A lineman pulls one of two rings to open or close a breaker by hand. Behind the cover, this rocker turns that pull into a push on one of two release arms. Places are (right, up) in mm from its shaft's axis, seen from the front, with the rings level.

- Shaft: 12 mm, stainless steel, turning with the rocker by 15° each way.
- Anticlockwise stroke: ends with an 8 mm round pusher at (44.6, 47.8), against the right side of the opening arm.
- Clockwise stroke: ends with another at (-123.5, 54.8), under the closing arm.
- Closing arm's shaft: 16 mm, at (-88.6, 56.7). It runs through the rocker's depth, and the rocker must clear it.
- Depth: the rocker has from 44 to 54 mm in front of the rear plate. The release arms begin at 54 mm.
- A fixed 16 mm pillar at (0, -38) must end both strokes. With 100 N on a ring 147 mm out, it takes 100 x 147/38 = 387 N.
- Two centring springs pull outward at (±25.4, -28.2).
- 1,200 a year.

All the rocker's points lie near one plane, so it is a flat plate, laser cut from 4 mm stainless 304. That welds directly to the stainless shaft and needs no plating afterwards.

Turned back by 15° from the ends of their strokes, the pushers stand at (55.5, 34.6) and (-133.5, 20.9) when the rings are level. There the plate has 7.96 mm holes, into which 8 mm dowels are pressed. The laser cuts these holes smaller and they are then reamed, since it can't hold a press fit. The dowels reach forward into the arms' plane, while the plate stays behind it. The left arm bends at (-105, 4), since a straight one would run over 1 mm into the closing arm's shaft at the end of its stroke. Bent, it clears that shaft by 10 mm.

Below the shaft, a curved slot on a 38 mm radius surrounds the pillar. It is 16.2 mm wide and its ends are the stops, so a hard pull goes into the pillar and not into the release arms. The pressure there is 387 N / (4 x 16 mm²) = 6 N/mm².

The springs' pins have 5 mm holes on the same radius, 42° to each side of the slot's middle. About 7 mm of plate is left between each hole and the slot.

The part in build123d (millimetres):

```python
"""Switch rocker, seen from the front with the rings level.

Its shaft's axis is x = y = 0, and z = 0 is its rear face, 45 mm in front of the rear plate.
SWITCH and the other shafts' places below count from the breaker's middle and the underside of its feet.
"""

import math
from build123d import *

ZERO = Vector(0, 0)
SIDES = (-1, 1)


def polar(radius, angle):
    return Vector(radius, 0).rotate(Axis.Z, angle)


def heading(v):
    return math.degrees(math.atan2(v.Y, v.X))


HAND = Vector(-130, 340)
SWITCH = Vector(39, 219)
SWITCH_SWING = 15
PRESS = 0.04
HOOK_PIN = 5
DOWEL = 8
MODULE = 2
PINION_TEETH = 26
GEAR_TEETH = 60
CAM = HAND + Vector(MODULE * (PINION_TEETH + GEAR_TEETH) / 2, 0)
SPINDLE_D = 12
LATCH = Vector(25, 266)
LATCH_TAIL = 58
LATCH_SET = 22
HALF_SWING = 20
HALF_CLEAR = 0.5
NOSE_R = 64
NOSE_SET = 265
TRIP, CLOSE = LATCH + polar(LATCH_TAIL + HALF_CLEAR, LATCH_SET), CAM + polar(NOSE_R + HALF_CLEAR, NOSE_SET)
TRIP_REST = 280
CLOSE_REST = 10
RELEASE_T = 8
ROCKER_T, ROCKER_STOP = 4, 38
PILLAR_D = 16
FINGER_GAP = (RELEASE_T + DOWEL) / 2
FINGERS = [(TRIP + Vector(20, FINGER_GAP).rotate(Axis.Z, TRIP_REST - HALF_SWING) - SWITCH).rotate(Axis.Z, -SWITCH_SWING),
           (CLOSE + Vector(-34, -FINGER_GAP).rotate(Axis.Z, CLOSE_REST - HALF_SWING) - SWITCH).rotate(Axis.Z, SWITCH_SWING)]
ROCKER_HOOKS = [polar(ROCKER_STOP, 270 + s * 42) for s in SIDES]


def outline(*points, plane=Plane.XY):
    """A polygon; a third number rounds that corner."""
    with BuildSketch() as sketch:
        with BuildLine():
            Polyline(*[tuple(p)[:2] for p in points], close=True)
        make_face()
        for p in points:
            if isinstance(p, tuple) and len(p) == 3:
                fillet(sketch.vertices().sort_by_distance(p[:2])[0], p[2])
    face = sketch.face()
    return plane * (face if face.normal_at().Z > 0 else -face)


def drill(d, *points):
    with Locations(*(points or [ZERO])):
        Cylinder(d / 2, 1200, mode=Mode.SUBTRACT)


def arm(*eyes):
    """Circles (centre, radius), each joined to the next by its tangents."""
    webs = []
    for (a, ra), (b, rb) in zip(eyes, eyes[1:]):
        way, spread = heading(b - a), math.degrees(math.acos((ra - rb) / (b - a).length))
        webs.append([a + polar(ra, way - spread), b + polar(rb, way - spread), b + polar(rb, way + spread), a + polar(ra, way + spread)])
    with BuildSketch() as sketch:
        for web in webs:
            Polygon(*web, align=None)
        for centre, radius in eyes:
            with Locations(centre):
                Circle(radius)
    return sketch.sketch


def blended(radius, *shapes):
    """Flat shapes as one, with its inside corners rounded."""
    with BuildSketch() as sketch:
        for shape in shapes:
            add(shape)
        face = sketch.face()
        fillet([v for v in face.vertices() if sum(face.is_inside(Vector(v) + polar(0.05, a)) for a in range(0, 360, 15)) > 13], radius)
    return sketch.sketch


with BuildPart() as part:
    arms = arm((FINGERS[0], 8), (ZERO, 14), (Vector(-105, 4), 8), (FINGERS[1], 8))
    extrude(blended(3, arms, outline(ZERO, (-44, -31, 6), (-20, -53, 10), (20, -53, 10), (44, -31, 6))), ROCKER_T)
    with BuildSketch():  # the pillar in this slot ends both strokes
        SlotArc(Edge.make_three_point_arc(*[polar(ROCKER_STOP, 270 + k * SWITCH_SWING) for k in (-1, 0, 1)]), PILLAR_D + 0.2)
    extrude(amount=ROCKER_T, mode=Mode.SUBTRACT)
    drill(SPINDLE_D)
    drill(DOWEL - PRESS, *FINGERS)
    drill(HOOK_PIN, *ROCKER_HOOKS)

result = part.part
```
